The head of a humanoid robot turns and nods by two equal drives, whose housings must be held square to each other by one frame (100 a year, indoors, up to 17 N·m from either drive). Their axes cross at the datum, with Z up and Y left: the turning drive's housing starts at Z −85 and runs up, its output driving against the chest at Z −92, and the nodding drive's housing starts at Y 21 and runs to Y −27, its output face lying at Y 28. Each housing is 48 mm across and 48 long, with a 33 mm pilot 2 mm high, four M3 threads on a 42 mm circle at 45° and a 3 mm dowel on that circle, at X −21 and at Z 21; the head's plate turns from Y 28 outward, 17 mm in radius round the nodding axis.

One leg can join the two housings if it keeps clear of three things: the turning drive's body, the head's plate, and the way in for the drive. I make an L, milled from 7075-T6, with a ring for each housing and its far side open, so the turning drive slides in sideways.

The leg stands at Y 25 to 31, which is 1 mm outside the drive's 24 mm radius. That would foul the head's plate at Y 28. So it steps in to Y 21 to 27 from 21 mm below the nodding axis, 4 mm short of the plate's 17 mm radius. Where the two levels overlap, the metal is 10 mm thick.

Leg and rings are 6 mm thick, and the leg is 28 mm wide. The turning drive's 17 N·m twists it with 17,000 / (0.29 × 28 × 6²) = 58 MPa, which is low for this alloy.

The model, in FreeCAD:

```python
"""Neck frame. Drawn as it is milled, upside down."""

import math

import FreeCAD as App
import Part
from FreeCAD import Vector

DECK_Z = 323  # top of the chest frame
NECK_Z = 415  # neck pitch axis, from the waist cross
NECK_Y = 28

# Joint module D48. Its output face lies on z = 0 and its body below.
OD = 48
PLATE = 6  # thickness of the link that it is screwed to
SCREW = 3  # thread of the mounting and output screws
MOUNT = (42, 4)  # circle and number of the mounting screws
NOSE = 33  # pilot of the housing
SEAT = -PLATE - 1

BREAK = 0.4  # lead-in chamfers
CLEARANCE = 3.4
COUNTERBORE = 6.2
GRIP = 3  # metal under its head
DOWEL_PLAY = 0.03
FAR = 600  # beyond any piece

# Radius of the link round the mounting screws.
RING = math.ceil((MOUNT[0] + COUNTERBORE) / 2 + 1.2)

X, Y, Z = Vector(1, 0, 0), Vector(0, 1, 0), Vector(0, 0, 1)


def polar(radius, angle):
    return Vector(radius * math.cos(math.radians(angle)), radius * math.sin(math.radians(angle)), 0)


def circle_of(diameter, count):
    """Places on a hole circle, straddling its X axis."""
    return [polar(diameter / 2, (k + 0.5) * 360 / count) for k in range(count)]


def lug(radius, reach, half, corner=5.5):
    """A round end about the origin, with a tail of that half width that reaches out along Y."""
    u = half + corner
    v = math.sqrt((radius + corner) ** 2 - u ** 2)
    a = math.degrees(math.atan2(v, u))
    on_ring = polar(radius, a)
    # The corner's arc runs from the ring, at a + 180 degrees, to the tail, at 180 degrees
    middle = Vector(u, v, 0) + polar(corner, 180 + a / 2)

    def left(p):
        return Vector(-p.x, p.y, 0)

    tail, end = Vector(half, v, 0), Vector(half, reach, 0)
    edges = [
        Part.LineSegment(end, left(end)).toShape(),
        Part.LineSegment(left(end), left(tail)).toShape(),
        Part.Arc(left(tail), left(middle), left(on_ring)).toShape(),
        Part.Arc(left(on_ring), Vector(0, -radius, 0), on_ring).toShape(),
        Part.Arc(on_ring, middle, tail).toShape(),
        Part.LineSegment(tail, end).toShape(),
    ]
    return Part.Face(Part.Wire(edges))


def drive_seat(placement, lead_in=True):
    """The pilot bore, screw holes and dowel hole of the link that carries a drive's housing, as a cutter that stands on the seat."""
    cutters = [Part.makeCylinder(NOSE / 2, PLATE)]
    if lead_in:
        cutters.append(Part.makeCone(NOSE / 2 + BREAK, NOSE / 2, BREAK))
    for place in circle_of(*MOUNT):
        cutters.append(Part.makeCylinder(CLEARANCE / 2, PLATE, place))
        cutters.append(Part.makeCylinder(COUNTERBORE / 2, PLATE - GRIP, place + Z * GRIP))
    # The one dowel, midway between two screws, clocks the drive and gives its joint a zero
    cutters.append(Part.makeCylinder((SCREW + DOWEL_PLAY) / 2, PLATE, Vector(-MOUNT[0] / 2, 0, 0)))
    return [c.transformed(placement.toMatrix()) for c in cutters]


# A ring round an upright drive, and a leg that steps in under it to a ring round a cross drive
top = NECK_Z - DECK_Z
leg = OD / 2 + 1
half, inner_step, outer_step = 14, 27.5, 21

upright = lug(RING, top - 1, half).rotated(Vector(0, 0, 0), X, 90).translated(Vector(0, leg + 6, 0))
frame = upright.extrude(Vector(0, NECK_Y + SEAT - leg - 6, 0))
frame = frame.cut(Part.makeBox(2 * FAR, leg, top - inner_step, Vector(-FAR, 0, inner_step)))
frame = frame.cut(Part.makeBox(2 * FAR, FAR, FAR + outer_step, Vector(-FAR, NECK_Y - 1, -FAR)))

plate = lug(RING, leg + 6, half).translated(Vector(0, 0, top + SEAT)).extrude(Vector(0, 0, PLATE))
frame = frame.fuse(plate).removeSplitter()

# Where no tool reaches the bore's mouth, the pilot's chamfer leads
cutters = drive_seat(App.Placement(Vector(0, 0, top + SEAT), App.Rotation(Z, 180)), lead_in=False)
cutters += drive_seat(App.Placement(Vector(0, NECK_Y + SEAT, 0), App.Rotation(Z, X, Y)))
for cutter in cutters:
    frame = frame.cut(cutter)

result = frame.removeSplitter()
Part.show(result)
```
